- A base for a small receiver antenna under one arm of a drone; 200 a year.
- Datum: the antenna's axis at the arm's underside.
- Arm: 1.2 mm aluminium skin, flat for about 15 mm across. It has a 6.7 mm hole on the axis and M2.5 clinch nuts 8 mm either side, along the arm. Their thread starts 0.3 mm above the underside and is 2.4 mm long.
- Antenna: a flange 21 x 10.5 mm and 1.5 mm thick, with M2.5 holes at the same spacing. A stem 3 mm across stands 4 mm up from it.
- A thin coaxial lead, 1.13 mm across, leaves the stem and goes up into the arm. The skin's edge must not chafe it.
- M2.5 x 10 screws from below hold the antenna and this part together.
- Only the antenna's own weight of about 4 g, plus vibration at 55 Hz and above.
- Rain and sun.

The antenna's stem needs somewhere to go, and its lead needs a lined hole. One small block does both. With almost no load and 200 a year, I print it in PA12 powder, which needs no tool and won't cut the lead.

The block is 22 x 12 mm, just larger than the flange and within the arm's flat of about 15 mm. Its 6 mm height takes the 4 mm stem and leaves 2 mm for the lead to start straight. It also suits the screws: 1.5 + 6 + 0.3 mm is 7.8 mm of their 10 mm, which leaves 2.2 mm in the nuts' thread.

A collar 6.3 mm across rises 2.4 mm from the top. It ends 1.2 mm above the skin's inner face, so the lead never meets the metal edge. Powder printing holds about ±0.3 mm: a 6.5 mm collar could come out at 6.8 mm and wouldn't go into the 6.7 mm hole. At 6.3 mm it comes out at 6.6 mm at most, and still has a 0.9 mm wall. The 4.5 mm bore has its upper rim chamfered. Two 2.9 mm holes pass the screws.

The model, in CadQuery:

```python
"""Socket block."""

import cadquery as cq

EDGE = 0.3
SKIN = 1.2
SOCKET_PITCH = 16
SOCKET_BLOCK = (22, 12, 6)
COAX_BORE, COAX_BUSH = 4.5, 6.3  # a collar on it lines the pigtail's 6.7 hole in the skin, and goes in even if printed 0.3 oversize


length, width, height = SOCKET_BLOCK
base = (
    cq.Workplane("XY", origin=(0, 0, -height))
    .box(length, width, height, centered=(True, True, False))
    .edges("|Z")
    .fillet(3)
    .faces("<Z")
    .edges()
    .chamfer(0.8)
)
base = (
    base.union(cq.Workplane("XY").circle(COAX_BUSH / 2).extrude(2 * SKIN))
    .faces(">Z")
    .workplane(origin=(0, 0, 0))
    .hole(COAX_BORE)
    .faces(">Z")
    .edges()
    .chamfer(EDGE)
)
base = (
    base.copyWorkplane(cq.Workplane("XY"))
    .pushPoints([(s * SOCKET_PITCH / 2, 0) for s in (-1, 1)])
    .hole(2.9)
)

result = base
```
